- Cross member of a small aircraft's cabin. It carries the posts of the pilot's support and the instrument panel.
- Datum: middle of the face toward the pilot; y runs across the craft.
- It spans between two aluminium frame tubes whose side faces stand at y = ±380.
- Two aluminium posts stand on the datum face at y = ±165, each with a foot 12 wide and 56 high.
- M4 screws for the panel enter that face at y = 0, ±225 and ±280. The far side can't be reached.
- The outer skin lies just over 20 mm behind the datum face.
- Worst load in flight: 1,045 N on each post, square to the face, at 3 g.
- The pilot's belts are anchored to the support. At 9 g each of their five anchors takes 2,200 N, and the shoulder straps pull from above the beam, so that each post is pulled away from the skin with 4,515 N.
- Outdoor craft, -10 to 45 °C, some damp.
- 12 a year.

The skin limits the depth to 20 mm, so strength has to come from height and from the metal within. I take a solid 60 × 20 bar in 6061-T6, sawn to 760 mm and welded first to the posts and then to the frame. The 60 mm face also takes the 56 mm post feet.

In flight each post bends the beam with 1,045 × 215 = 225 N m. A box tube with a 3 mm wall would bear that: its section modulus is 2,765 mm³, which gives 81 MPa, and beside a weld this alloy yields at about 96 MPa. The solid bar has 4,000 mm³ and sees 56 MPa.

The belts' pull at 9 g is what calls for a solid bar: 4,515 × 215 = 971 N m would put 351 MPa on that tube, and beside a weld the alloy breaks at about 165 MPa. The bar's plastic modulus of 6,000 mm³ brings the stress to 162 MPa, which is still too near the break beside a weld. So the posts are welded on first, with 4643 filler, which can be aged, and the bar is solution-treated, straightened and aged to T6 again before it is welded into the frame. Beside the posts it then yields only at about 240 MPa, and holds. It weighs 2.3 kg, 1.4 kg more than the tube would.

The frame tubes have walls of only 1.5 mm, which would melt before a solid end took the weld. So the last 40 mm at each end are milled out to a 3 mm wall, with 5 mm corners for a 10 mm cutter. At 9 g the bending where the hollow begins is 4,515 × 40 = 181 N m, or 65 MPa. A 3 mm hole low in the front of each hollow lets the air out while the frame weld closes it, and damp afterwards.

The panel screws go into five blind M4 threads, because nobody can hold a nut behind. The longest screw reaches 11 mm in, so the threads are 13 mm deep. Even if the middle hole went right through, the plastic modulus there would be 5,600 mm³ and the stress at 9 g 173 MPa, which the aged bar holds.

The panel is placed 0.5 mm off this face, to clear the heads of rivet nuts. There are none now, so I ask its designer to move it 0.5 mm toward the beam, with all that is fixed to it.

The model, in FreeCAD, shows the threads as plain 4 mm holes:

```python
"""Tray beam."""

import FreeCAD as App
import Part
from FreeCAD import Vector

THREAD_D, THREAD_DEEP = 4, 13
END_DEEP, END_CORNER = 40, 5  # the ends are milled hollow for the frame welds
VENT_D = 3
HOOP_W = 30
HOOP_D = 20
HOOP_Y = 395
CABIN_HALF = HOOP_Y - HOOP_W / 2
BEAM_W = 60
TRAY_BEAM_WALL = 3
TRAY_SCREWS = (-280, -225, 0, 225, 280)
TRAY_THREADS = [(0, y, THREAD_D) for y in TRAY_SCREWS]  # M4
END_VENTS = [(20, y, VENT_D) for y in (-350, 350)]  # x points down
width = BEAM_W
half = CABIN_HALF
holes = TRAY_THREADS + END_VENTS
wall = TRAY_BEAM_WALL

# Once the posts are welded on, the bar is solution-treated and aged to T6 again, and only then welded into the frame
beam = Part.makeBox(width, 2 * half, HOOP_D, Vector(-width / 2, -half, -HOOP_D))
for y in (-half, half):
    hollow = Part.makeBox(width - 2 * wall, 2 * END_DEEP, HOOP_D - 2 * wall,
                          Vector(-width / 2 + wall, y - END_DEEP, -HOOP_D + wall))
    corners = [e for e in hollow.Edges if e.BoundBox.YLength > END_DEEP]  # four in each hollow
    beam = beam.cut(hollow.makeFillet(END_CORNER, corners))
for x, y, d in holes:
    beam = beam.cut(Part.makeCylinder(d / 2, THREAD_DEEP, Vector(x, y, -THREAD_DEEP)))

result = beam
Part.show(result)
```
